- Holds four position sensors round a floating shaft, and keeps a bearing magnet 32 mm from the motor.
- Datum: shaft axis, and the magnet's end face, z = 0. The motor's end face is at z = 32.
- Housing: aluminium, bore radius 51.25. The steel magnet and motor stacks must stay put when it is warm.
- Coils stand out 6 mm from the magnet. The motor's winding and thermistor stand out 14.5 mm from the motor.
- Shaft surface to be read: radius 22, up to z = 19.
- Sensors: diameter 6, length 14, at 0, 90, 180 and 270°, tips at radius 22.6. Solder pins reach 2.5 mm further out.
- Leads run along the shaft at radius 40, every 45°, in ways of 5 mm. A 4 mm key rod stands at radius 46.5, at 135°.
- Potted in epoxy afterwards.
- 1,000 a year.

Between the coils' ends and the motor's winding only 11.5 mm of height is free. A web from z = 7 to 17 fits there, 1 mm off the coils and 0.5 mm off the thermistor. The sensors lie at its middle, z = 12, so their whole width faces the shaft surface.

The web's bore of radius 24 stays 2 mm off the shaft. Beyond the web only a rim 2.2 mm thick remains, to full height: it spaces the two stacks and leaves room for the coils.

The sensor holes are drilled from outside, so each sensor can be pushed in to its gap and glued. Each hole meets one of the eight 5 mm lead holes, where its pins are soldered. A 4.1 mm hole takes the key.

Aluminium 6061 grows with the housing, so the glue gap of 0.025 mm stays even when warm, and the glued carrier holds the stacks. It is turned from tube and drilled in a jig.

The model, in CadQuery:

```python
"""Sensor carrier. Holds four sensors, and spaces a radial magnet from the motor."""

import cadquery as cq

GLUE_GAP = 0.025

TARGET_R = 22
MOTOR_R = 51.25
CARRIER_H = 32
SENSORS = 4
SENSOR_D = 6
SENSOR_Z = 12
CARRIER_WEB = 10
CARRIER_R = (24, 49)
KEY_A = 135  # from -Y
KEY_R = 46.5
KEY_HOLE = 4.1
CHANNELS = 8
CHANNEL_R = 40
CHANNEL_D = 5

# The outer wall, with the web inside it
carrier = cq.Workplane("XY").circle(MOTOR_R - GLUE_GAP).circle(CARRIER_R[1]).extrude(CARRIER_H)
web = (
    cq.Workplane("XY", origin=(0, 0, SENSOR_Z - CARRIER_WEB / 2))
    .circle(MOTOR_R - GLUE_GAP)
    .circle(CARRIER_R[0])
    .extrude(CARRIER_WEB)
)
carrier = carrier.union(web)

# Radial sensor holes
sensor = (
    cq.Workplane("XZ", origin=(0, -TARGET_R, SENSOR_Z))
    .circle(SENSOR_D / 2)
    .extrude(MOTOR_R - TARGET_R)
)
for k in range(SENSORS):
    carrier = carrier.cut(sensor.rotate((0, 0, 0), (0, 0, 1), 360 * k / SENSORS))

# Upright channels and the key hole
carrier = (
    carrier.faces(">Z").workplane(origin=(0, 0, 0))
    .polarArray(CHANNEL_R, 0, 360, CHANNELS)
    .hole(CHANNEL_D)
    .faces(">Z").workplane(origin=(0, 0, 0))
    .polarArray(KEY_R, KEY_A - 90, 360, 1)
    .hole(KEY_HOLE)
)

result = carrier
```
